This is the sling that a sitter of up to 80 kg sits on in a folding chair. It hangs between two level 22 mm rails whose axes are 397 mm apart when the chair is open, and it has to come taut there, since it is also what stops the chair from opening further. The right rail is 23.6 mm further forward than the left.

Each rail is the bend of a U-shaped frame with arms 412 mm apart, and is threaded in from a free end. Its corners are bent to a 60 mm radius at the tube's middle, which leaves 292 mm of the rail straight. The rails turn as the chair folds. The back's cloth hangs between posts 481 mm apart with the same stagger, and is sewn under the rear edge on a 20 mm lap.

A full load pulls each rail inward with about 1,540 N. The seat gets rained on and wiped clean. We sew 20,000 a year.

Sleeves let the rails thread in and turn, and need no fixings. The cloth is PU-coated polyester, 1 mm thick, laser-cut from the roll, folded and lockstitched. The coating suits wiping.

Each sleeve has a 24 mm bore, loose on the 22 mm rail. It closes underneath on a 20 mm lap with two rows of stitches. The seam is 45 mm in from the rail's axis, so the two layers meet at a shallow 16° each and the load mostly shears the stitches instead of peeling them.

The seat is 316 mm deep, which spreads 1,540 N to about 4.9 N per millimetre. The sleeve's ends reach 10 to 14 mm onto the rail's bends, which fall away by up to 1.4 mm, so they pull less; the straight 292 mm alone would carry 5.3 N per millimetre. Seam strength and stretch are to be tested, because stretch lets the chair open further.

The front and rear edges are cut 2.8° askew. That follows the 23.6 mm stagger over the posts' 481 mm, so the back is sewn on parallel to its own line. The front edge has a 12 mm hem.

CAD program (CadQuery, mm):

```python
"""Seat."""

from math import atan2, cos, degrees, radians, sin
import cadquery as cq

TUBE_D = 22
TUBE_R = TUBE_D / 2
WASHER_T = 1.6
LAYER = TUBE_D + WASHER_T  # from tube to tube; the right side stands this much further forward
SIDE_X = 217
DEPTH = 412
PIVOT_Z = 285
CROSS_Z = 403
RAIL_AT = 226
CROSS_ANGLE = degrees(atan2(CROSS_Z - PIVOT_Z, SIDE_X))
CLOTH_T = 1
SEAM_GAP = 0.1
LAP = 8
FOLD_R = 5
SEAM_LAP, HEM, HEM_R = 20, 12, 1.5  # the sleeves are shut by two rows of stitches on this lap
SLEEVE_R, SLEEVE_ANGLE = 12, 16
SEAT_DEPTH = 316


def on_diagonal(distance):
    """The place (x, z) on the left cross frame that lies this far up from the crossing."""
    angle = radians(CROSS_ANGLE)
    return -distance * cos(angle), CROSS_Z + distance * sin(angle)


PLY = CLOTH_T + SEAM_GAP


def loop(radius, angle, fold_r, lap):
    """Cloth round a tube: two slopes that meet in a seam. Gives a slope's length, the seam's distance from the middle, and the folds."""
    s, c = sin(radians(angle)), cos(radians(angle))
    slope = (radius * c - PLY / 2 - fold_r * (1 - c)) / s
    return slope, (fold_r + radius) * s + slope * c, [(slope, -180 - 2 * angle, radius), (slope, angle, fold_r), (lap, 0, 0)]


LOOP_R = SLEEVE_R + CLOTH_T / 2
SLOPE, SEAM, LOOP = loop(LOOP_R, SLEEVE_ANGLE, FOLD_R, SEAM_LAP)
SEAT_LOOP = on_diagonal(RAIL_AT - (SLEEVE_R - TUBE_R))  # taut; as the cloth stretches, the rails' bends sink 2.4 and then rest on steel links in the chair's frame
SEAT_SEAM = -SEAT_LOOP[0] - SEAM
SKEW = degrees(atan2(LAYER / 2, SIDE_X + LAYER))  # of the back and the seat's edges, since the sides are staggered
SEAT_HEM = SEAT_SEAM - SEAM_LAP - LAP
SEAT_FOLDS = [(SEAT_SEAM, SLEEVE_ANGLE, FOLD_R), *LOOP]
HEM_FOLDS = [(LAP, -180, HEM_R), (HEM, 0, 0)]


def folded(folds, width, thickness=CLOTH_T):
    """Cloth or strip that runs along +x from the origin, folds toward +z at a positive angle, and lies evenly about y = 0."""
    path = cq.Workplane("XZ")
    heading = 0
    for run, angle, radius in folds:
        path = path.polarLine(run, heading)
        if angle:
            chord = 2 * radius * sin(radians(abs(angle) / 2))
            toward = radians(heading + angle / 2)
            path = path.tangentArcPoint((chord * cos(toward), chord * sin(toward)), relative=True)
        heading += angle
    return cq.Workplane("YZ").rect(width, thickness).sweep(path.wire())


def hem(edge, half_width):
    """Turned under along the edge that lies this far toward -y."""
    return (
        folded(HEM_FOLDS, 2 * half_width)
        .rotate((0, 0, 0), (0, 0, 1), -90)
        .translate((0, LAP - edge, 0))
    )


square = SEAT_DEPTH * cos(radians(SKEW))
outline = cq.Workplane("XY").box(4 * SIDE_X, square, 4 * SLEEVE_R).rotate((0, 0, 0), (0, 0, 1), -SKEW)
front_hem = (
    hem(square / 2, SEAT_HEM)
    .translate((SEAT_DEPTH / 2 * sin(radians(SKEW)), 0, 0))
    .rotate((0, 0, 0), (0, 0, 1), -SKEW)
)
seat = (
    folded(SEAT_FOLDS, DEPTH)
    .mirror("YZ", union=True)
    .intersect(outline)
    .union(front_hem)
)

result = seat
```
